Swinging levers run inside a cage, and a hand must not stray in from the side. The opening is 880 mm wide between two posts and 1,425 mm high between two rails. In each corner sits a bracket whose legs reach 50 mm along both edges, with a slanting outer edge between them. Six fixing tabs reach in from the posts, with clear holes for M6 screws, 6.6 mm wide and 19.5 mm from the posts, at 130, 705 and 1,280 mm above the lower rail. They support the guard flush with the posts' inner faces. The nearest moving bolt end passes 30 mm further in. Just below the upper rail an arm lever's hub rocks 43 mm further in, and closes to 15 mm under a crossbar. The guard carries only its own weight, and it comes off for service. On the left side, two boxes on the posts' outer faces overlap the opening by 40 mm at the front and 75 mm at the rear. The lower one ends 1,015 mm above the lower rail. Two close each stand, which makes 30 a year, in chamber air of 10 to 40 °C.

One flat sheet fills the opening, so I cut it by laser from 3 mm aluminium 6061-T6, which needs no paint in damp air. It measures 868 × 1,406 mm. That leaves 6 mm at each post, 12 mm at the lower rail and 7 mm at the upper, so the sheet goes in without force. It can't expand freely, though, as six screws hold it, so it must grow with the aluminium frame. From 20 to 40 °C, ABS would outgrow the frame by 1.5 mm over the 1,150 mm between the top and bottom holes. The play there is 1.2 mm with the screws centred, so an ABS sheet would bow.

With 13 mm at the upper rail, a finger would get through to the rocking hub, 43 mm behind. ISO 13857 asks for 120 mm behind a slot that wide, but only 20 mm behind one of up to 8 mm, so the 7 mm keep the hub out of reach.

The corner brackets would foul a square sheet. Cutting each corner by 48 mm leaves about 8 mm to their slanting edges at the bottom and 4 mm at the top. Six 6.6 mm holes match the tabs, 13.5 mm in from the sheet's edges.

The sheet weighs 9.8 kg, so one person can lift it off by its deburred edges. On the left it comes out bottom edge first, tilted and drawn down under the boxes. Its weakness is stiffness: a push in the middle bends it toward the levers. That rules out ABS, which even a light push would put on them. Taken as a beam of its full height between the screws, an ABS sheet bends the 30 mm to the moving bolt at 48 × 2,300 × 3,164 × 30 / 841³ = 18 N, and in warm air it hangs too slack for the screws to help much. Aluminium is 30 times as stiff and takes about 530 N. A hand bears on less than the full height, but even 575 mm of it, the spacing of the tabs, takes 530 × 575 / 1,406 = 217 N, a firm push. So the guard holds off a straying hand. It doesn't hold off someone who stumbles against it: bent that far it takes up 217 × 0.03 / 2 = 3 J, and 75 kg at only 0.5 m/s bring 9 J. Nor is it a rail to lean on.

The part in OpenSCAD (millimetres):

```openscad
// Side guard of aluminium sheet, drawn flat. x runs back from the front end of the stand's rails, and y up from the floor:
// the posts' inner faces lie at x = 770 and 1650, and the lower rail's top at y = 160.

$fn = 96;

BAR = 50;
GRID = 25;
HALF = BAR / 2;
SLOT_AT = GRID / 2;
RAIL_L = 1700;
FRONT_Y = 745;
REAR_Y = RAIL_L - HALF;
GUARD_T = 3;
GUARD_Z = [172, 1578];  // 7 mm under the upper rail keep a finger from the arm lever's hub
GUARD_GAP = 6;
GUARD_CORNER = 48;
TAB_ZS = [290, 865, 1440];
TAB_REACH = 32;
CLEAR_6 = 6.6;

GUARD_YS = [FRONT_Y + HALF + GUARD_GAP, REAR_Y - HALF - GUARD_GAP];
GUARD_HOLES = [
    for (x = [FRONT_Y + SLOT_AT + TAB_REACH, REAR_Y - SLOT_AT - TAB_REACH], y = TAB_ZS) [x, y]
];

module chamfered_rectangle(size, c) {
    hull() {
        square([size.x - 2 * c, size.y], center = true);
        square([size.x, size.y - 2 * c], center = true);
    }
}

module side_guard() {
    linear_extrude(GUARD_T)
        difference() {
            translate([(GUARD_YS[0] + GUARD_YS[1]) / 2, (GUARD_Z[0] + GUARD_Z[1]) / 2])
                chamfered_rectangle([GUARD_YS[1] - GUARD_YS[0], GUARD_Z[1] - GUARD_Z[0]], GUARD_CORNER);
            for (p = GUARD_HOLES)
                translate(p) circle(d = CLEAR_6);
        }
}

side_guard();
```
